- The axle of a small caster's wheel. It also ties the two legs of the caster's fork together for good.
- Datum: midway between the legs, on the axle's line.
- Legs: steel, 1.2 mm thick, inner faces at ±7.3 mm. One has a 4.2 mm hole, the other a 3.5 mm hole.
- Wheel: plastic, bore 4.3 mm at its narrowest, hub 14.1 mm long. It must still turn freely after assembly.
- Load: 7 N at the middle, from a loaded toy-sized robot car on a ramp, with its driven wheels held under power.
- Indoors, on dusty floors, sometimes damp.
- Fitted at the bench, where there are hand tools and a hand press.
- 20,000 a year.

The danger here is that closing the joint squeezes the fork onto the wheel, so the rivet has a shoulder. Its 4 mm body runs from the head to the inner face of the far leg, 15.8 mm in all. There it steps down to a 3.3 mm tenon. Riveting clamps the far leg against the shoulder, and the legs stay 14.6 mm apart, which leaves the hub 0.5 mm of play.

The tenon is upset outside the leg to a head 6 mm wide and 1.1 mm high. That head holds 25 mm³, or 2.9 mm of straight tenon. With 1.2 mm in the leg and a little more to fill the hole, the rivet is made with a tenon 4.3 mm long. The other end has a domed head, 8.6 mm wide, which leaves no sharp edge on the side of the caster.

The upset head must be peened with light hammer blows, the domed head resting in a hollowed anvil, and not squeezed flat in the hand press. Squeezing 28 mm² of steel at about 500 MPa takes 14 kN, and all of it runs down the body. The body's 12.6 mm² yield at about 300 MPa, or 3.8 kN, so it would swell and jam the wheel.

Soft C10C steel can be cold headed and later upset without cracking. Zinc plating protects it from damp floors.

Strength isn't in question: 7 x 14.6 / 4 = 26 N mm on a 4 mm bar is 4 MPa. The diameter follows the wheel's bore.

CAD program (FreeCAD, mm):

```python
"""Axle rivet, drawn as it is after riveting. It is made with a straight tenon, 4.3 mm long, in place of the upset end."""

import math

import FreeCAD as App
import Part
from FreeCAD import Vector

STRIP = 1.2
FORK_GAP = 14.6
AXLE_D, AXLE_HEAD_D, AXLE_HEAD_HIGH, AXLE_SET_D, AXLE_SET_HIGH = 4, 8.6, 1.6, 6, 1.1
AXLE_TENON_D = 3.3  # its shoulder keeps the riveting from closing the fork on the wheel
RIVET_DIMPLE_D, RIVET_DIMPLE_DEEP, RIVET_EDGE = 3.2, 0.7, 0.5
FORK_SIDE = FORK_GAP / 2 + STRIP


def upset_end(shank_d, head_d, level, high):
    """Section of a rivet's upset end, from the shank round to the axis."""
    top = level + high
    return [(shank_d / 2, level), (head_d / 2, level), (head_d / 2, top - RIVET_EDGE), (head_d / 2 - 2 * RIVET_EDGE, top), (RIVET_DIMPLE_D / 2, top), (0, top - RIVET_DIMPLE_DEEP)]


def axle_dome():
    """The crown of the axle's head, from its pole to its rim."""
    pole = -FORK_SIDE - AXLE_HEAD_HIGH
    rise = AXLE_HEAD_HIGH - RIVET_EDGE
    radius = ((AXLE_HEAD_D / 2) ** 2 + rise ** 2) / (2 * rise)
    half = math.asin(AXLE_HEAD_D / 2 / radius) / 2
    middle = Vector(radius * math.sin(half), 0, pole + radius * (1 - math.cos(half)))
    return Part.Arc(Vector(0, 0, pole), middle, Vector(AXLE_HEAD_D / 2, 0, pole + rise))


AXLE_BODY = [(AXLE_HEAD_D / 2, -FORK_SIDE), (AXLE_D / 2, -FORK_SIDE), (AXLE_D / 2, FORK_GAP / 2), (AXLE_TENON_D / 2, FORK_GAP / 2)]

dome = axle_dome()
points = [Vector(x, 0, z) for x, z in AXLE_BODY + upset_end(AXLE_TENON_D, AXLE_SET_D, FORK_SIDE, AXLE_SET_HIGH)]
outline = Part.makePolygon([dome.EndPoint] + points + [dome.StartPoint])
profile = Part.Face(Part.Wire([dome.toShape()] + outline.Edges))
rivet = profile.revolve(Vector(0, 0, 0), Vector(0, 0, 1), 360)

result = rivet
Part.show(result)
```
